When the fan of a robot vacuum stops, or its dust container is carried to the bin, dust must not fall back out of the inlet. The inlet is an opening in an upright door, 66 mm wide and 9 mm high with 3 mm corner radii; on the door's inner face a seal's skirt leaves 1.4 mm free below the opening and 2.2 mm on its nearer side, while more than 15 mm is free above. Up to 2,500 Pa of suction draws air inward and has to open the way by itself, with dust and some damp in the air; one is needed per robot, 100,000 a year.

A hinged plate would need a pin and a spring, and hair would jam it. A piece of NBR sheet, bonded above the opening, is its own hinge.

At 0.5 mm thick it bends easily. Taking 4 MPa for the rubber's modulus, swinging its free edge to 70 degrees needs about 1.2 N mm at the edge of the bond, or some 440 Pa on the opening, under a fifth of the 2,500 Pa that stands across it while it is shut. Once air flows, less than 2,500 Pa is left across the flap, and it opens only as far as that will bend it. When the air stops, it falls shut.

The flap is 68.8 mm wide and 17 mm high. It overlaps the opening by 1.4 mm at each side and by 1 mm below, where the skirt leaves only 1.4 mm. The 7 mm above the opening is the bonding area. Suction pulls it away from the door, so it can't be drawn into the opening in use. It is a flat outline with rounded corners, cut with a die.

The part in OpenSCAD (millimetres):

```openscad
// Inlet flap. Bonded above the inlet; suction lifts it, and it falls shut when the fan stops.
//
// Drawn lying flat: x runs across the door and y up it, from the robot's middle and the floor; z = 0 is the face on the door.

$fn = 96;

MOUTH_Y = [-21, 45];
MOUTH_Z = [34, 44];
INLET_Z = [MOUTH_Z[0] + 1, MOUTH_Z[1]];
FLAP_T = 0.5;

module rect(x0, x1, y0, y1, r) {
    offset(r = r)
        translate([x0 + r, y0 + r])
            square([x1 - x0 - 2 * r, y1 - y0 - 2 * r]);
}

linear_extrude(height = FLAP_T)
    rect(MOUTH_Y[0] - 1.4, MOUTH_Y[1] + 1.4, INLET_Z[0] - 1, INLET_Z[1] + 7, 1.5);
```
